Under a survey drone's hub hangs a battery, and under the battery a camera. Design what holds both; 12 a year.

Datum: hub axis at the hub plate's underside; nose toward -y; depths downward.
- Hub: M3 screws from above at (±12.5, ±44). Leg roots reach 7.5 mm down and overlap your plan.
- Battery: 150 x 42 x 34 mm, 480 g, from y = -88 to 62, underside 59 mm down. It slides in from the nose without tools. Some packs are 45 mm wide.
- Camera plate: flat, 1.5 mm thick, top face 64.5 mm down. M3 screws from below at (±14, ±46); 3.3 mm locating holes at (0, -44) and (5, 44). Nuts at (±23.5, ±27), on studs that rise 3.5 mm above it.
- Two stays bear on flats at x = ±31.5. The stays are 3.5 mm thick; their 2.9 x 9.5 mm tapping screws are 57 mm down, at y = 21 on the +x side and -21 on the -x side.

The camera weighs 0.32 kg; landings reach 5 g. Nothing metal may touch the cells.

Pack and camera pull with 0.8 kg x 9.81 x 5 = 39 N. A tube carries this with thin walls, and powder printing makes it in one piece without a tool. It is PA12, 63 mm wide, 152 mm long and 56.5 mm high, with 2 mm walls that thin to 1.4 mm at the long corners. Half the pull, 20 N on a runner 16.5 mm from the wall's middle, bends half a corner's length with at most 20 x 16.5 x 6 / (76 x 1.4²) = 13 MPa; PA12 breaks near 45.

Four posts, 8 mm high, hang it from the hub and clear the leg roots by 0.5 mm.

The battery enters at the nose, climbs a ramp to a sill and slides along two runners to a stop. They hold it 5.5 mm above the underside, 2 mm clear of the studs. The camera's insert holes are blind in the runners, so 1.2 mm of nylon stays under the cells. Slots and a groove at the sill take a strap.

Bosses inside the walls give the stay screws depth. They slope, and leave 47 mm between them for wide packs; two cheeks centre the pack's tail. The pilot holes are 7 mm deep in 8 mm of wall and boss, so 1 mm of nylon closes each hole, and 45 mm packs pass with 1 mm on each side. With 50 mm between the bosses, wall and boss would be 6.5 mm: the holes would break through by 0.5 mm, and the screws' points, 6 mm in, would face the pack through open holes.

Two 3 mm pegs place the camera plate. They are offset, so it fits only one way round.

The model, in FreeCAD:

```python
"""Cradle. z counts up from its underside, 64.5 mm below the hub plate's; LOWER_Z, CRADLE_Z, BATTERY_Z and STAY_SCREW_Z are heights above the ground."""

import FreeCAD as App
import Part
from FreeCAD import Vector

LOWER_Z = 228
M3_CLEAR = 3.4
INSERT_D = 4
INSERT_L = 4
STAY_SCREW_Y = 21
STAY_SCREW_Z = 171
PILOT_D, PILOT_DEPTH = 2.3, 7
LEAD_IN = 0.3
CRADLE, CRADLE_Z, CRADLE_ROUND, CRADLE_WALL = (63, 152, 56.5), 163.5, 5, 2
MOUTH_RIM, MOUTH_T = 4, 3
POST_AT, POST_D = (12.5, 44), 9
ROOF_WINDOW, REAR_WINDOW = (30, 56), (36, 26)
BATTERY = (42, 150, 34)
BATTERY_FRONT = -88
FLOOR_T, RUNNER_X, RUNNER_W, SILL_TO, RAMP = 5.5, 14, 10, -51, 7  # the battery slides up a ramp, over the sill and along two runners
BAY_W, CHEEK_H, CHEEK_PLAY, WEDGE = 47, 18, 0.3, (8, 30, 12)  # packs 45 wide pass the stays' bosses, and two cheeks centre their tail; 1 mm of boss closes each pilot hole
STRAP_Y, STRAP_X, STRAP_W, STRAP_T, STRAP_PLAY = -63, 26.5, 16, 1.2, 1.2
BATTERY_Z = CRADLE_Z + FLOOR_T
DAMPER_AT = (23.5, 27)
NUT_ROOM = 7.5
CARRIER = (56, 100, 1.5)
CARRIER_SCREW, CARRIER_PEGS, CARRIER_PEG_D = (RUNNER_X, 46), ((0, -44), (5, 44)), 3  # its screws stand clear of the camera's ends
X, Y, Z = Vector(1, 0, 0), Vector(0, 1, 0), Vector(0, 0, 1)


def four(x, y):
    return [(-x, -y), (x, -y), (x, y), (-x, y)]


def centred_box(width, length, height, x, y, z):
    """A box centred on x and y, standing on z."""
    return Part.makeBox(width, length, height, Vector(x - width / 2, y - length / 2, z))


def rounded(box, radius, axis):
    """The box with its four edges along the axis rounded."""
    edges = [e for e in box.Edges if abs(e.tangentAt(e.FirstParameter).dot(axis)) > 0.9]
    return box.makeFillet(radius, edges)


def prism(corners, direction):
    return Part.Face(Part.makePolygon(corners + corners[:1])).extrude(direction)


wide, long, high = CRADLE

# A tube, open at the nose behind a rim
cradle = rounded(centred_box(wide, long, high, 0, 0, 0), CRADLE_ROUND, Y)
bay = Part.makeBox(
    wide - 2 * CRADLE_WALL,
    long - MOUTH_T - CRADLE_WALL,
    high - 2 * CRADLE_WALL,
    Vector(-wide / 2 + CRADLE_WALL, -long / 2 + MOUTH_T, CRADLE_WALL),
)
cradle = cradle.cut(rounded(bay, 1.5, Y))
mouth = Part.makeBox(
    wide - 2 * MOUTH_RIM,
    long,
    high - CRADLE_WALL - MOUTH_RIM - 1,
    Vector(-wide / 2 + MOUTH_RIM, -long, CRADLE_WALL),
)
cradle = cradle.cut(rounded(mouth, MOUTH_RIM, Y))
rear_window = Part.makeBox(
    REAR_WINDOW[0],
    long,
    REAR_WINDOW[1],
    Vector(-REAR_WINDOW[0] / 2, 0, BATTERY_Z - CRADLE_Z + BATTERY[2] / 2 - REAR_WINDOW[1] / 2),
)
cradle = cradle.cut(rounded(rear_window, MOUTH_RIM, Y))

# The battery's floor: ramp, sill and runners
front, tail, inner = -long / 2, BATTERY_FRONT + BATTERY[1], wide / 2 - CRADLE_WALL
sill = prism(
    [
        Vector(-inner, front, CRADLE_WALL),
        Vector(-inner, SILL_TO, CRADLE_WALL),
        Vector(-inner, SILL_TO, FLOOR_T),
        Vector(-inner, front + RAMP, FLOOR_T),
    ],
    X * (2 * inner),
)
cradle = cradle.fuse(sill).removeSplitter()
added = []
for x in (-RUNNER_X, RUNNER_X):
    added.append(Part.makeBox(RUNNER_W, tail - SILL_TO, FLOOR_T - CRADLE_WALL, Vector(x - RUNNER_W / 2, SILL_TO, CRADLE_WALL)))

# Its stop, between two cheeks
added.append(Part.makeBox(2 * inner, MOUTH_T, FLOOR_T + MOUTH_RIM, Vector(-inner, tail, CRADLE_WALL)))
gap = BATTERY[0] / 2 + CHEEK_PLAY
cheek = prism(
    [
        Vector(gap, tail, CRADLE_WALL),
        Vector(inner, tail - inner + gap, CRADLE_WALL),
        Vector(inner, tail + MOUTH_T, CRADLE_WALL),
        Vector(gap, tail + MOUTH_T, CRADLE_WALL),
    ],
    Z * CHEEK_H,
)
added += [cheek, cheek.mirror(Vector(0, 0, 0), X)]

# Bosses for the stays, sloped so that a wide pack slides past; posts to the hub
boss = prism(
    [
        Vector(BAY_W / 2, STAY_SCREW_Y + WEDGE[0] / 2, CRADLE_WALL),
        Vector(BAY_W / 2, STAY_SCREW_Y - WEDGE[0] / 2, CRADLE_WALL),
        Vector(inner, STAY_SCREW_Y - WEDGE[1] / 2, CRADLE_WALL),
        Vector(inner, STAY_SCREW_Y + WEDGE[1] / 2, CRADLE_WALL),
    ],
    Z * (WEDGE[2] - CRADLE_WALL),
)
pilot = Part.makeCylinder(PILOT_D / 2, PILOT_DEPTH, Vector(wide / 2 - PILOT_DEPTH, STAY_SCREW_Y, STAY_SCREW_Z - CRADLE_Z), X)
removed = []
for angle in (0, 180):
    added.append(boss.rotated(Vector(0, 0, 0), Z, angle))
    removed.append(pilot.rotated(Vector(0, 0, 0), Z, angle))
post_top = LOWER_Z - CRADLE_Z
for x, y in four(*POST_AT):
    added.append(Part.makeCylinder(POST_D / 2, post_top - high, Vector(x, y, high)))
    removed.append(Part.makeCylinder(M3_CLEAR / 2, 2 * INSERT_L - 1, Vector(x, y, post_top), -Z))
    removed.append(Part.makeCylinder(INSERT_D / 2, INSERT_L, Vector(x, y, post_top), -Z))
removed.append(rounded(centred_box(*ROOF_WINDOW, high / 2, 0, 0, high / 2), MOUTH_RIM, Z))

# Slots and groove for the strap; insert holes, room for the dampers' nuts and pegs for the camera's carrier
for x in (-STRAP_X, STRAP_X):
    slot = centred_box(STRAP_T + STRAP_PLAY, STRAP_W + STRAP_PLAY, FLOOR_T, x, STRAP_Y, 0)
    removed.append(rounded(slot, 0.5, Z))
for x, y in four(*DAMPER_AT):
    removed.append(Part.makeCylinder(NUT_ROOM / 2, FLOOR_T, Vector(x, y, 0)))
for x, y in four(*CARRIER_SCREW):  # blind, so that no metal faces the cells
    removed.append(Part.makeCylinder(INSERT_D / 2, INSERT_L + LEAD_IN, Vector(x, y, 0)))
removed.append(centred_box(2 * STRAP_X, STRAP_W + STRAP_PLAY, STRAP_T, 0, STRAP_Y, 0))
for x, y in CARRIER_PEGS:
    peg = Part.makeCylinder(CARRIER_PEG_D / 2, CARRIER[2], Vector(x, y, -CARRIER[2]))
    tip = [e for e in peg.Edges if e.BoundBox.ZMax < -CARRIER[2] / 2]
    added.append(peg.makeChamfer(LEAD_IN, tip))

for shape in added:
    cradle = cradle.fuse(shape)
cradle = cradle.removeSplitter()
for shape in removed:
    cradle = cradle.cut(shape)

result = cradle.removeSplitter()
Part.show(result)
```
